- Separates a hot brass gem holder electrically from its steel spindle, yet centres it and turns it.
- Datum: common axis; spindle's end face z = 0, holder's collar z = −3.
- Spindle: 10 mm outside, bore 7 mm and 12 deep.
- Holder: 14 mm collar, 5 mm shank up into the spindle; a 2.5 mm key pin at 5 mm radius stands 2 mm out of the collar toward the spindle.
- Holders are exchanged for each stone size, and each must fit.
- A screw through the spindle pulls the holder tight.
- 12 V across the part; estimated 225 °C at the holder.
- Torque 0.05 N m in work, 1 N m if the stone jams.
- 300 a year.

Heat rules out most plastics: acetal melts well below 225 °C. PEEK stays solid, insulates and turns cleanly from bar. The glass-filled grade is the one to order, for its stiffness when hot.

The part is a flanged sleeve. Its tube is 6.97 mm outside, which leaves a glue gap in the spindle's bore, and 11.5 mm long with a wall of about 1 mm. The 3 mm flange fills the space between spindle and collar and is as wide as the collar, which keeps the two apart. The key's end stays 1 mm short of the spindle.

The key runs in a radial slot, 2.52 mm wide and open to the rim. It touches only the flanks and has 0.1 mm free at the inner end. The shank alone centres the holder, and every holder fits.

In work the key presses with 0.05/0.005 = 10 N. A round pin meets a flat flank along a line, here 2 mm long, so that 5 N/mm bear on it. By Hertz, with 3 GPa taken for the hot PEEK and the pin's radius of 1.25 mm, the peak is √(5 · 3000/(π · 1.25)) = 62 MPa. A jam brings 200 N and 276 MPa, which is more than hot PEEK bears: the flank will dent. So the holder's round pin must give way to a flat-sided tongue on its collar, 2.5 mm wide, 2 mm high and running from 5 mm radius to the rim; the slot can stay. The tongue lies on 1.9 mm of flat flank, or 2 · 1.9 = 3.8 mm². At 6 mm radius a jam then brings 1/0.006 = 167 N and about 44 MPa, and work about 2 MPa. Both loads must be tested hot, and the dent measured.

The part in build123d (millimetres):

```python
"""Pot insulator; the pot is the gem holder. The spindle's end face lies at z = 25.5 here, and the holder's collar at z = 22.5."""

import functools
from build123d import *

TIGHT = 0.01
BOND = 0.03
SPINDLE_Z = (25.5, 84.5)
NOSE_BORE = (7, 11.5)
POT_COLLAR = (14, 19, 22.5)
POT_SHANK = 5
POT_KEY = (2.5, 4, 5)
POT_KEY_ROOM = 0.1  # the key bears on its slot's flanks only, so that every pot fits


class Notes:
    holes, outside, inside = [], [], []


def piece(build):
    """Builds a piece once, and notes its holes and outline on the function."""
    @functools.wraps(build)
    @functools.cache
    def make():
        Notes.holes, Notes.outside, Notes.inside = [], [], []
        part = build()
        make.holes, make.outside, make.inside = Notes.holes, Notes.outside, Notes.inside
        return part
    return make


def half_section(points):
    """The sketch of a round piece, from its (radius, z) corners."""
    with BuildSketch(Plane.XZ) as section:
        Polygon(*[p for p, q in zip(points, [None, *points]) if p != q], align=None)
    return section.sketch


def steps(rows, sign):
    """(radius, z) corners from rows (diameter, from, to, chamfer at from, chamfer at to)."""
    points = []
    for d, z0, z1, *edges in rows:
        a, b = (*edges, 0, 0)[:2]
        points += [(d / 2 - sign * a, z0), (d / 2, z0 + a), (d / 2, z1 - b), (d / 2 - sign * b, z1)]
    return [p for p, q in zip(points, [None, *points]) if p != q]


def turned(outside, inside=()):
    """Revolves a stepped outside, and a stepped bore that goes right through."""
    Notes.outside, Notes.inside = steps(outside, 1), steps(inside, -1)
    core = Notes.inside[::-1] or [(0, Notes.outside[-1][1]), (0, Notes.outside[0][1])]
    revolve(half_section(Notes.outside + core), Axis.Z)


@piece
def make_pot_insulator():
    top = SPINDLE_Z[0] + NOSE_BORE[1]
    with BuildPart() as sleeve:
        turned([(POT_COLLAR[0], POT_COLLAR[2], SPINDLE_Z[0]), (NOSE_BORE[0] - BOND, SPINDLE_Z[0], top, 0, 0.3)], [(POT_SHANK, POT_COLLAR[2], top)])
        with BuildSketch(Plane.XY.offset(POT_COLLAR[2])):  # open slot for the pot's key
            SlotCenterPoint((POT_COLLAR[0] / 2, 0), (POT_KEY[2] - POT_KEY_ROOM, 0), POT_KEY[0] + 2 * TIGHT)
        extrude(amount=SPINDLE_Z[0] - POT_COLLAR[2], mode=Mode.SUBTRACT)
    return sleeve.part


result = make_pot_insulator()
```
